- Job: the face to which a customer's spray boom is clamped, at the end of a rear frame channel. One on each side, 800 a year.
- Datum: the channel's outer face and mid-height.
- The channel is 102 mm high and 76 mm wide, open towards the machine's middle. This part is welded across its end.
- The boom's carrier is held by M10 U-bolts, with legs 78 and 152 mm above and below mid-height, 22 mm inboard of the datum face. Booms vary by 10 mm each way sideways.
- Load per side: 75 kg, centred 300 mm behind; 1.5 times that on rough ground.
- Exposed to spray and mud.

The boom's weight gives 1.1 kN × 0.3 m = 331 Nm. Between the upper and lower U-bolts, 230 mm apart on centres, that is a pull and a push of 1.44 kN, acting 64 mm beyond the channel. A flat 6 mm plate would be springy, so one edge is folded forward into a 44 mm leg. The angle has about 3,000 mm³ and stands near 30 MPa, which suits S235.

The fold sits on the inboard edge and starts where the channel's flanges end, so the plate lies flat on the whole channel end. The plate is 386 mm high to take the outer slots, and runs 12 mm past the channel's outer face, which leaves a ledge for the weld.

Four slots, 30 by 11 mm, give the sideways adjustment. The free corners are rounded to 32 mm, because people walk past them. It is laser cut and folded once.

CAD program (OpenSCAD, mm):

```openscad
// Upright.

$fn = 96;

SIDES = [1, -1];
THICK = 6;
HOLE_10 = 11;
MOUNT_WIDTH = 76;
UPRIGHT_H = 386;
UPRIGHT_OUT = 12;
UPRIGHT_LEG = 44;
BOOM_SLOT_X = -22;
BOOM_SLOT_ZS = [78, 152];
CORNER_R = 32;

x = -MOUNT_WIDTH - 11;
inner = 11 - THICK / 2;  // bend radii
outer = 11 + THICK / 2;
eps = 0.01;

// points of an arc about the bend's centre
function bend(r, from, to, n = $fn / 4) = [
    for (i = [0:n])
        let (a = from + (to - from) * i / n)
        [x + 11 + r * cos(a), -inner + r * sin(a)]
];

module profile() {
    polygon(concat(
        [[UPRIGHT_OUT, THICK]],
        bend(outer, 90, 180),
        [[x - THICK / 2, -UPRIGHT_LEG], [x + THICK / 2, -UPRIGHT_LEG]],
        bend(inner, 180, 90),
        [[UPRIGHT_OUT, 0]]
    ));
}

// what rounding takes off a sheet corner at the origin, sheet towards -x and -y
module corner_cut(r) {
    linear_extrude(THICK + 2 * eps, center = true)
        translate([-r, -r])
            difference() {
                square(r + eps);
                circle(r);
            }
}

module slot(length, d) {
    hull()
        for (s = SIDES)
            translate([s * (length - d) / 2, 0])
                circle(d = d);
}

difference() {
    linear_extrude(UPRIGHT_H, center = true)
        profile();

    // rounded free corners, top and bottom
    for (m = [0, 1])
        mirror([0, 0, m]) {
            translate([UPRIGHT_OUT, THICK / 2, UPRIGHT_H / 2])
                rotate([90, 0, 0])
                    corner_cut(CORNER_R);
            translate([x, -UPRIGHT_LEG, UPRIGHT_H / 2])
                rotate([90, 0, -90])
                    corner_cut(CORNER_R);
        }

    // for the boom carrier's U-bolts
    for (z = BOOM_SLOT_ZS, s = SIDES)
        translate([BOOM_SLOT_X, 0, s * z])
            rotate([90, 0, 0])
                linear_extrude(2 * (THICK + eps), center = true)
                    slot(30, HOLE_10);
}
```
